The backbone of a 3.5 kg servo drive, hung in a cabinet. Datum: the case's front lower left corner; x right, y back, z up, in mm. Pairs are (y,z).
- Cabinet: y=210; M5 at x=12, 88, z=−6.5, 188.
- Heat sink: face x=40, y=42–162, z=4–138; M4 at (60,22) (60,90) (154,22) (154,128). Modules reach it, 30×30 at (62,120) and 31×79 at (108,58); sensor at (138,58).
- Board: x=51; M3 at (42,61.5) (42,103) (85,122) (94,11.5) (134,11.5) (176,11.5) (162.5,98.5) (128,135.5) (196,135.5).
- Three 40 mm fans: z=146, x=23, y=61.5, 102, 142.5; M3 at x=39, 16 to each side of each fan's middle; air rises through the sink.
- Terminal strip: y=34.5; M3 at x=15, z=10.5, 149.5.
- Hot resistor: x=38; M4 at (191,36) (191,140); leads cross at (191,20).
- Case: M3 at x=50, 75, y=198.5, z=0.8, 179.2.
- Earth: M4 at x=45, 55, y=40, z=3.5.
- 3,000 yearly.

So many seats at fixed distances from each other belong in one piece, and it must conduct heat and earth current: a die casting in A380.

The die opens sideways, along x, and parts at the deck, x = 43. Posts, walls, lugs and fins all stand along that line, with 1° of draft or more. The deck is 3 mm thick over the heat sink and 5 mm behind it, where the resistor sits. Two windows let the modules and the sensor through.

A front wall and the first of two cast fins, at y = 165, bound the air path below the fans. The second fin stands between that and the resistor.

The post tops are milled to one plane, so the board isn't bent. The back plate is 6 mm thick at the parting, thins with its draft to about 5 mm at the sides, and is milled to 4.7 mm where the cabinet screws clamp it. Its lower screw holes are open slots: the drive is set down on two screws, then fixed by two above. Its rims are chamfered 0.4 mm for the hand.

The part in FreeCAD (millimetres):

```python
"""Finned base."""

import math
import FreeCAD as App
import Part
from FreeCAD import Vector

STOCK = 0.5  # on die castings, where they are machined
EDGE_BREAK = 0.4  # chamfer on their cut edges that a hand meets
BACK_DRAFT = 1
DRIVE_D = 210
CASE_D = 204
CASE_SCREW_XS, CASE_SCREW_Y = (50, 75), CASE_D - 5.5  # clear of the hanging screws and their driver
TAB_X = (40, 60)
EARTH_XS = (45, 55)
FOOT_Y = 40
FOOT_Z = 3.5
DECK_X, DECK_T, REAR_T, DECK_Y, DECK_Z = 43, 3, 5, 34.5, (4, 145)
SEAT_X = DECK_X - DECK_T
FIN_TIP, FIN_ROOT, FIN_YS = 4, 4, (165, 176)  # cast fins, between the heat sink and the braking resistor
FRONT_WALL_YS, FRONT_WALL_TOP, EAR_BLOCK = (DECK_Y - 1, DECK_Y + 3.2), 155, (6.5, 11)  # bears the terminal strip
BACK_X, BACK_Z, HANG_XS, HANG_ZS, HANG_D = (-1.8, 101.8), (-10, 196), (12, 88), (-6.5, 188), 5.5  # for M5
LUG_Z, LUG_Y, LUG_END, HANG_FACE = (0.8, 179.2), CASE_D - 11, 91, CASE_D + 1.3
COOLER_ZS = (4, 138)
FAN_X = 23
FAN_YS = [61.5 + 40.5 * k for k in range(3)]
FAN_Z = 146
FAN_P = 32
LEDGE_X, LEDGE_YS, LEDGE_Z = 35.5, (42.2, 161.8), COOLER_ZS[1] + 0.5  # bears the fans
FAN_THREAD, FAN_SCREWS = (3, 8.6, 9.6), [(FAN_X + FAN_P / 2, y + s * FAN_P / 2) for y in FAN_YS for s in (-1, 1)]
BOARD_X = 51
STACK_POSTS, POST_D, POST_THREAD = ((42, 61.5), (42, 103), (85, 122), (94, 11.5)), 8, (3, 6, 8)
PLAIN_POSTS = ((134, 11.5), (176, 11.5), (162.5, 98.5), (128, 135.5), (196, 135.5))
COOLER_SCREWS = ((60, 22), (60, 90), (154, 22), (154, 128))
TERMINAL_X = 15
TERMINAL_ZS = [140 - 10 * k for k in range(13)]
EAR_ZS = (TERMINAL_ZS[-1] - 9.5, TERMINAL_ZS[0] + 9.5)
DECK_WINDOWS = (((45.5, 78.5), (103.5, 136.5)), ((86, 144), (16.5, 99.5)))  # the modules and the thermistor reach the heat sink through these
RESISTOR_AT = (191, 88)
RESISTOR_SCREWS = 104
WIRE_WAY = (191, 20)
WIRE_WAY_D = 10
TAP_DRILL = {3: 2.5, 4: 3.3, 6: 5, 12: 10.2}
X, Y, Z = Vector(1, 0, 0), Vector(0, 1, 0), Vector(0, 0, 1)


def block(xs, ys, zs):
    """A box between two limits on each axis, in either order."""
    (x0, x1), (y0, y1), (z0, z1) = sorted(xs), sorted(ys), sorted(zs)
    return Part.makeBox(x1 - x0, y1 - y0, z1 - z0, Vector(x0, y0, z0))


def panel(ys, zs, x, radius):
    """The outline of a rectangle from ys[0] to ys[1] and from zs[0] to zs[1], with round corners."""
    low_y, high_y, low_z, high_z = ys[0] + radius, ys[1] - radius, zs[0] + radius, zs[1] - radius
    arcs = []
    for y, z, start in ((high_y, low_z, -90), (high_y, high_z, 0), (low_y, high_z, 90), (low_y, low_z, 180)):
        angles = [math.radians(start + turn) for turn in (0, 45, 90)]
        arcs.append([Vector(x, y + radius * math.cos(a), z + radius * math.sin(a)) for a in angles])
    edges = []
    for arc, following in zip(arcs, arcs[1:] + arcs[:1]):
        edges += [Part.Arc(*arc).toShape(), Part.LineSegment(arc[2], following[0]).toShape()]
    return Part.Wire(edges)


def drafted(ys, zs, reach, draft, radius=0):
    """A block from the parting at DECK_X, that narrows along x by the draft angle."""
    fall = abs(reach) * math.tan(math.radians(draft))
    end, end_ys, end_zs = DECK_X + reach, (ys[0] + fall, ys[1] - fall), (zs[0] + fall, zs[1] - fall)
    if radius:
        return Part.makeLoft([panel(ys, zs, DECK_X, radius), panel(end_ys, end_zs, end, radius - fall)], True, True)
    (x0, ys0, zs0), (x1, ys1, zs1) = sorted([(DECK_X, ys, zs), (end, end_ys, end_zs)])
    # a wedge narrows along its own y: turn its x, y, z to z, x, y
    wedge = Part.makeWedge(zs0[0], x0, ys0[0], ys1[0], zs1[0], zs0[1], x1, ys0[1], ys1[1], zs1[1])
    wedge.Placement = App.Placement(Vector(0, 0, 0), App.Rotation(Vector(1, 1, 1), -120))
    return wedge


def tapped(size, thread, drilled, at, down):
    """The room of a blind tapped hole, from a point down."""
    core = TAP_DRILL[size] / 2
    return Part.makeCylinder(size / 2, thread, at, down).multiFuse([
        Part.makeCylinder(core, drilled - thread, at + down * thread, down),
        Part.makeCone(core, 0, core * math.tan(math.radians(20)), at + down * drilled, down),
    ])


RESISTOR_HOLES = [(RESISTOR_AT[0], RESISTOR_AT[1] + s * RESISTOR_SCREWS / 2) for s in (-1, 1)]
BACK_FALL = [(x, abs(x - DECK_X) * math.tan(math.radians(BACK_DRAFT))) for x in (BACK_X[0], DECK_X, BACK_X[1])]  # the back plate's ends fall away from the parting


def base_casting():
    back, across = (CASE_D, DRIVE_D + 1.5), FIN_TIP - DECK_X
    solids = [
        drafted(back, BACK_Z, BACK_X[1] - DECK_X, BACK_DRAFT),
        drafted(back, BACK_Z, BACK_X[0] - DECK_X, BACK_DRAFT),
        drafted((DECK_Y + 1, CASE_D + 2), DECK_Z, -DECK_T, 2),
        drafted((FIN_YS[0], CASE_D + 2), DECK_Z, -REAR_T, 2),
    ]
    for y in FIN_YS:
        solids.append(drafted((y - FIN_ROOT / 2, y + FIN_ROOT / 2), (DECK_Z[0] - 0.4, FAN_Z - 0.4), across, 1.5))
    solids.append(drafted(FRONT_WALL_YS, (DECK_Z[0] - 0.4, FRONT_WALL_TOP), across, 1))
    for low in (DECK_Z[0] - 0.4, FRONT_WALL_TOP - EAR_BLOCK[1]):
        solids.append(drafted((FRONT_WALL_YS[0], DECK_Y + EAR_BLOCK[0]), (low, low + EAR_BLOCK[1]), across, 1))
    solids.append(drafted(LEDGE_YS, (LEDGE_Z, FAN_Z + 0.8), LEDGE_X - DECK_X, 2))
    for y, z in STACK_POSTS + PLAIN_POSTS:
        solids.append(Part.makeCone(POST_D / 2, POST_D / 2 - 0.5, BOARD_X + STOCK - DECK_X, Vector(DECK_X, y, z), X))
    for reach in (TAB_X[1] + 1 - DECK_X, -DECK_T):
        solids.append(drafted((FOOT_Y - 5.4, FOOT_Y + 5.4), (FOOT_Z - 0.9, FOOT_Z + 8.5), reach, 1.2, 1.5))
    for zs in ((LUG_Z[0] - 1.3, LUG_Z[0] + 5.8), (LUG_Z[1] - 5.8, LUG_Z[1] + 1.3)):
        solids.append(drafted((LUG_Y, CASE_D + 2), zs, LUG_END - DECK_X, 1))
    casting = solids[0].multiFuse(solids[1:]).removeSplitter()

    holes = [drafted(ys, zs, -DECK_T, -5, 3) for ys, zs in DECK_WINDOWS]
    holes.append(Part.makeCone(WIRE_WAY_D / 2 + 0.4, WIRE_WAY_D / 2, REAR_T, Vector(DECK_X - REAR_T, *WIRE_WAY), X))
    for y, z in COOLER_SCREWS:
        holes.append(Part.makeCone(2.6, 2.3, DECK_T, Vector(SEAT_X, y, z), X))
    return casting.cut(holes).removeSplitter()


def back_outline(y, inset=0):
    """The back plate's rim as cast, or so much inside it."""
    rim = [(x + s * inset, fall + inset) for (x, fall), s in zip(BACK_FALL, (1, 0, -1))]
    points = [Vector(x, y, BACK_Z[0] + fall) for x, fall in rim] + [Vector(x, y, BACK_Z[1] - fall) for x, fall in rim[::-1]]
    return Part.makePolygon(points + points[:1])


def back_chamfer(y, way, zs):
    """The room that the chamfer takes from the back plate's rim between two heights, from a face at y that way into the plate."""
    chips = block((BACK_X[0] - 2, BACK_X[1] + 2), (y, y + way * 2 * EDGE_BREAK), zs)
    kept = Part.makeLoft([back_outline(y - way * EDGE_BREAK, 2 * EDGE_BREAK), back_outline(y + way * 3 * EDGE_BREAK, -2 * EDGE_BREAK)], True, True)
    return chips.cut(kept)


def hanging_holes():
    """Two holes above and two open slots below, on the back."""
    depth, r = DRIVE_D - CASE_D + 1, HANG_D / 2
    holes = []
    for x in HANG_XS:
        holes.append(Part.makeCylinder(r, depth, Vector(x, DRIVE_D, HANG_ZS[1]), -Y))
        z = HANG_ZS[0]
        left, top, right = Vector(x - r, DRIVE_D, z), Vector(x, DRIVE_D, z + r), Vector(x + r, DRIVE_D, z)
        sides = Part.makePolygon([right, right - Z * 10, left - Z * 10, left])
        slot = Part.Wire([Part.Arc(left, top, right).toShape()] + sides.Edges)
        holes.append(Part.Face(slot).extrude(Vector(0, -depth, 0)))
    return holes


cuts = []
for y, way in ((DRIVE_D, -1), (DECK_Y, 1)):
    cuts.append(block((-10, 110), (y, y - way * 3), (-20, 210)))
for z in EAR_ZS:
    cuts.append(Part.makeCylinder(1.5, EAR_BLOCK[0], Vector(TERMINAL_X, DECK_Y, z), Y))  # M3
for y, z in STACK_POSTS + PLAIN_POSTS:
    cuts.append(Part.makeCylinder(POST_D / 2, 1, Vector(BOARD_X, y, z), X))
    cuts.append(tapped(*POST_THREAD, Vector(BOARD_X, y, z), -X))
for y, z in RESISTOR_HOLES:
    cuts.append(Part.makeCylinder(2, REAR_T, Vector(DECK_X - REAR_T, y, z), X))  # M4
cuts.append(block((LEDGE_X - 1, DECK_X + 1), (LEDGE_YS[0] - 0.5, LEDGE_YS[1] + 0.5), (FAN_Z, FAN_Z + 3)))
for x, y in FAN_SCREWS:
    cuts.append(tapped(*FAN_THREAD, Vector(x, y, FAN_Z), -Z))
cuts.append(block((SEAT_X - 1, TAB_X[1] + 2), (FOOT_Y - 7, FOOT_Y + 7), (FOOT_Z - 3, FOOT_Z)))
for x in EARTH_XS:
    cuts.append(Part.makeCylinder(2, 9, Vector(x, FOOT_Y, FOOT_Z), Z))  # M4
for z, way in zip(LUG_Z, (-1, 1)):
    cuts.append(block((BACK_X[0] - 1, BACK_X[1] + 1), (LUG_Y - 1, HANG_FACE), (z, z + way * 22)))
    for x in CASE_SCREW_XS:
        cuts.append(Part.makeCylinder(1.5, 8, Vector(x, CASE_SCREW_Y, z), Z * -way))  # M3
cuts += hanging_holes()

base = base_casting()
for room in cuts:
    base = base.cut(room)
base = base.removeSplitter()

hang_edges = [
    e for e in base.Edges
    if abs(e.CenterOfMass.y - DRIVE_D) < 0.01 and min(abs(e.CenterOfMass.x - x) for x in HANG_XS) < HANG_D / 2 + 0.01
]
base = base.makeChamfer(EDGE_BREAK, hang_edges)
low, high = BACK_Z[0] - 2, BACK_Z[1] + 2
for y, way, zs in ((DRIVE_D, -1, (low, high)), (HANG_FACE, 1, (low, LUG_Z[0])), (HANG_FACE, 1, (LUG_Z[1], high))):
    base = base.cut(back_chamfer(y, way, zs))

result = base.removeSplitter()
Part.show(result)
```
